The seeder stands on two leg frames, and I need the member that joins each frame to the floor. Take the frame's middle as datum. Two legs, 30 mm across and 50 mm along the belt, end 75 mm above the floor at 229 mm each side, and are welded to your part. It carries two M10 levelling feet whose studs reach 70 mm above the floor. You choose how far apart they stand, within 400 mm each side. A flat brace is held on top by an M8 cap screw, 20 mm from the middle, with its nut above.

The machine weighs 66 kg, plus 20 kg of pots and trays. Its gear motor, controls and air set hang on the left, so its own weight acts about 37 mm left of the middle. Empty, it must not tip when pushed sideways with 150 N at 1,300 mm. Floors are wet. We need 40 a year.

Tipping sets the length. The feet must stand at least 150 × 1,300 / (66 × 9.81) = 301 mm from the line of the weight, which is 301 + 37 = 338 mm from the middle. I put them at 360 mm, on a bar 770 mm long. Pushed to the left, the machine then tips at (360 − 37) × 66 × 9.81 / 1,300 = 161 N. Feet at 335 mm, on a bar 720 mm long, would stand 3 mm too close: the machine would tip at (335 − 37) × 66 × 9.81 / 1,300 = 148 N.

The bar is S235 tube, 50 × 30 × 2 mm, sawn, drilled, welded to the legs and then powder coated. Its 50 mm width matches the legs, and its 30 mm height takes in the foot studs with 3 mm to spare under the upper wall.

On the point of tipping with pots aboard, one foot carries about 420 N, 116 mm outside the leg's face. That gives 420 × 116 / 3,008 mm³ = 16 MPa.

The foot holes, 11 mm, pass the lower wall only. Each stud screws into an M10 weld nut, tacked on beneath its hole. At the brace, a 9 mm hole in the upper wall takes the screw and a 14 mm hole below lets its head in. So the screw clamps one wall and can't crush the tube.

The model, in FreeCAD:

```python
"""Foot bar. X runs across the belt; the origin is the middle of the tube, 60 mm above the floor."""

import FreeCAD as App
import Part
from FreeCAD import Vector

CLEAR = {3: 3.4, 4: 4.5, 5: 5.5, 6: 6.6, 8: 9, 10: 11}
LEG_W = 30
LEG_B = 50
LEG_T = 2
LEG_ACCESS = 14
FOOT_BAR_L = 770
FOOT_X = 360
BRACE_X = 20
SIDES = (-1, 1)


def sink(d, depth, pos):
    """A flat-bottomed hole up into the tube from pos."""
    return Part.makeCylinder(d / 2, depth, pos)


def rounded_bar(w, b, r, length):
    """A bar along X, w wide in Y and b high in Z, with its long edges rounded."""
    bar = Part.makeBox(length, w, b, Vector(-length / 2, -w / 2, -b / 2))
    long_edges = [e for e in bar.Edges if e.BoundBox.XLength > length / 2]
    return bar.makeFillet(r, long_edges)


def square_tube(w, b, length):
    outer = rounded_bar(w, b, 2 * LEG_T, length)
    inner = rounded_bar(w - 2 * LEG_T, b - 2 * LEG_T, LEG_T, length)
    return outer.cut(inner)


def brace_seat(x):
    """A brace's screw clamps the tube's upper wall only: its head goes in through the lower, which also vents the tube."""
    base = Vector(x, 0, -LEG_W / 2)
    drill = Part.makeCylinder(CLEAR[8] / 2, LEG_W, base)
    return drill.fuse(Part.makeCylinder(LEG_ACCESS / 2, LEG_W / 2, base))


part = square_tube(LEG_B, LEG_W, FOOT_BAR_L)
for s in SIDES:
    part = part.cut(sink(CLEAR[10], LEG_T, Vector(s * FOOT_X, 0, -LEG_W / 2)))
part = part.cut(brace_seat(BRACE_X))

result = part.removeSplitter()
Part.show(result)
```
